Two of these stand upright in the nose of a micro quadcopter, one each side of a 5 g camera, so we need 1,000 a year. One pattern must fit both sides.

Heights are from the lower deck's top face, and x runs aft from the middle of the deck slots. The decks are 22 mm apart and 1.5 mm thick. Each has a round-ended slot, 5.7 × 1.75 mm, directly above the other. Hexagon posts, 4.62 mm across corners and turned at any angle, stand at x = −7.7 and x = 12.9, nearly in line with the slots. The camera pivots at x = 1.3, 13.5 mm up, in a soft oval insert whose plug is 8.15 × 6.15 mm, long way fore and aft.

In a knock the camera pulls with about 1 N. The top deck comes off for service, so no glue. Carbon and glass fibre can't be cut here.

The decks can do the fastening. A tab at top and bottom, 4.2 mm wide and 1.5 mm long, drops into each slot and ends flush with the deck's outer face. The shoulders are 22 mm apart, so the upper deck traps the plate.

I route it from 1.5 mm phenolic laminate, which leaves 0.25 mm in the slot for sheet scatter. A load of 1 N is small for it. The router can't leave a sharp corner beside a tab, and a radius there would hold the shoulder off the deck. Reliefs of 0.8 mm radius cut that corner away.

The plate is 15.8 mm wide. It fits between the posts however they are turned, with 0.1 to 0.4 mm at each end. The oval opening is 8 × 6 mm, 0.15 mm under the plug, and grips the insert.

The model, in build123d:

```python
"""Camera plate."""

from build123d import *

PLATE_T = 1.5
CORNER_R = 0.8  # least inside radius that the 1.5 router cutter leaves
LEAD_IN = 0.3
STANDOFF_L = 22
CAMERA_X, CAMERA_HEIGHT = -34.3, 13.5  # tilt axis, above the lower deck
CHEEK_FRONT_X, CHEEK_REAR_X = -40.9, -25.1
TAB_X, TAB_W = -35.6, 4.2
INSERT_L, INSERT_W = 8, 6


def camera_plate_blank():
    """Lies flat, with y up from the lower deck's top face. x runs aft, and the middle of the deck slots is at x = -35.6, not at 0."""
    with BuildSketch() as blank:
        with Locations((CHEEK_FRONT_X, 0)):
            Rectangle(CHEEK_REAR_X - CHEEK_FRONT_X, STANDOFF_L, align=Align.MIN)
        with Locations((TAB_X, STANDOFF_L / 2)):
            RectangleRounded(TAB_W, STANDOFF_L + 2 * PLATE_T, LEAD_IN)
    return blank.sketch


with BuildPart() as plate:
    extrude(camera_plate_blank(), amount=PLATE_T)
    with BuildSketch():
        with Locations((TAB_X, STANDOFF_L / 2)):
            with GridLocations(TAB_W + 2 * CORNER_R, STANDOFF_L, 2, 2):  # reliefs beside the tabs, so that the shoulders seat
                Circle(CORNER_R)
        with Locations((CAMERA_X, CAMERA_HEIGHT)):
            SlotOverall(INSERT_L, INSERT_W)
    extrude(amount=PLATE_T, mode=Mode.SUBTRACT)

result = plate.part
```
